A small robot-arm joint turns on a thin crossed-roller bearing, whose outer race (41 mm outside, 35.5 mm inside) is held in a shell 58 mm across; this piece clamps it there. The race stands 0.15 mm proud of the shell's end face, which has eight M2 threads evenly spaced on a 50 mm circle. The joint's other half turns 2.8 mm beyond the race's face, and its spigot there is 33.4 mm across. A link's collar, 58.05 mm in bore, slides over the shell from behind and must stop 1.0 mm beyond the race's face. The bearing sees 11 N m of tilting; 60 rings are needed a year.

The race must be clamped even when it is at its narrowest, which is why it stands proud. The ring therefore bears on the race first, and its screws dish it by 0.15 mm until its edge meets the shell. It has to spring and not yield, so it is turned from 7075-T6.

It is 2.2 mm thick, which leaves 0.6 mm to the half that turns past it. The 37.6 mm bore covers 1.7 mm of the race and clears the spigot by 2.1 mm. Eight countersunk M2 screws lie below the face. Tilting by 11 N m, spread round the race, puts only 4 × 11/(π × 0.041) = 340 N on one side.

The collar needs a stop, so a rim 61.5 mm across and 1.05 mm thick stands out past the shell. I turn the rim's stop face 0.15 mm lower than the collar's place, at 1.15 mm from the race's face. When the ring dishes, the rim comes up to 1.0 mm.

CAD program (OpenSCAD, mm):

```openscad
// Small clamp ring. The race's face lies at z = 2.5, and z runs toward the bearing.

$fn = 192;

seat_stop = 1.5;
joint_gap = 0.3;
d = 58;
radial = 4;
roller_d = 41;
clamp_pcd = 50;
stop_rim = 3.5;
roller_z = 2.5;
roller_land = 1.7;
clamp_gap = 0.15;
screw_d = 2;
clearance_d = 2.4;
sunk_head = 2.24;  // ISO 10642 heads, seated so far under the face
sink = 0.2;
eps = 0.1;

// Countersunk hole, running down -z from its face.
module sunk_hole(depth) {
    r = clearance_d / 2;
    sink_r = sunk_head * screw_d / 2 + sink;
    rotate_extrude()
        polygon([
            [0, eps],
            [sink_r + eps, eps],
            [r, r - sink_r],
            [r, -depth - 0.5],
            [0, -depth - 0.5]
        ]);
}

module clamp_ring_holes() {
    count = 2 * radial;
    for (k = [0 : count - 1])
        rotate([0, 0, 90 / radial + 360 * k / count])
            translate([clamp_pcd / 2, 0, joint_gap])
                rotate([180, 0, 0])
                    sunk_hole(roller_z - joint_gap);
}

module clamp_ring_section() {
    r = d / 2 - 0.2;
    bore = roller_d / 2 - roller_land;
    rim = (d + stop_rim) / 2;
    stop = seat_stop - clamp_gap;
    polygon([
        [bore, joint_gap],
        [rim, joint_gap],
        [rim, stop],
        [r, stop],
        [r, roller_z],
        [bore, roller_z]
    ]);
}

difference() {
    rotate_extrude() clamp_ring_section();
    clamp_ring_holes();
}
```
